An air cylinder raises the carriage of a pallet dispenser. This part passes the cylinder's push to the carriage. The datum is the rear face of the carriage's steel plate.

1. The cylinder stands upright, with its axis 76 mm behind that face. Its 32 mm rod ends in a flat face with an M16 thread, and pushes from below.
2. The full push is 7363 N. It all arrives here if the carriage jams.
3. The carriage travels 250 mm. A sheet cover hangs 194 mm behind the plate, over the whole travel.
4. The plate is 300 mm high and 1900 mm wide, and is free around the cylinder's axis.
5. Dry indoor use. We need 20 a year.

This is a short shelf with the load 76 mm out, so its root decides the size. The jam case gives 7363 x 76 = 560 N m. A 12 mm plate, 240 mm wide, takes that at 97 N/mm², and gives about 0.15 mm at the rod. At 100 mm wide the same plate would reach 233 N/mm², right at S235's yield.

I choose width over a gusset: it spreads the weld along the carriage plate and stays a single flat piece, laser cut and welded on along its straight edge.

One 17.5 mm hole takes the M16 screw from above, and the rod's end bears on the underside around it. The lug runs 35 mm past the hole, to 111 mm in all, well short of the cover. Its free corners are rounded to 10 mm.

CAD program (OpenSCAD, mm):

```openscad
// Lift lug.

$fn = 96;

CLEAR_16 = 17.5;
RAIL_HIGH = 36;
UPRIGHT_Y = 870;
UPRIGHT = [80, 80, 6];
CARRIAGE_Y = UPRIGHT_Y - UPRIGHT[1] / 2 - RAIL_HIGH;
LUG_T = 12;

wide = 240;
reach = UPRIGHT_Y - CARRIAGE_Y;
past = 35;
corner_r = 10;
eps = 0.01;

module outline() {
    hull() {
        translate([-wide / 2, 0])
            square([wide, reach + past - corner_r]);
        for (side = [-1, 1])
            translate([side * (wide / 2 - corner_r), reach + past - corner_r])
                circle(r = corner_r);
    }
}

module bore(d, depth) {
    translate([0, 0, -depth - eps])
        cylinder(d = d, h = depth + 2 * eps);
}

difference() {
    linear_extrude(LUG_T)
        outline();
    translate([0, reach, LUG_T])
        bore(CLEAR_16, LUG_T);
}
```
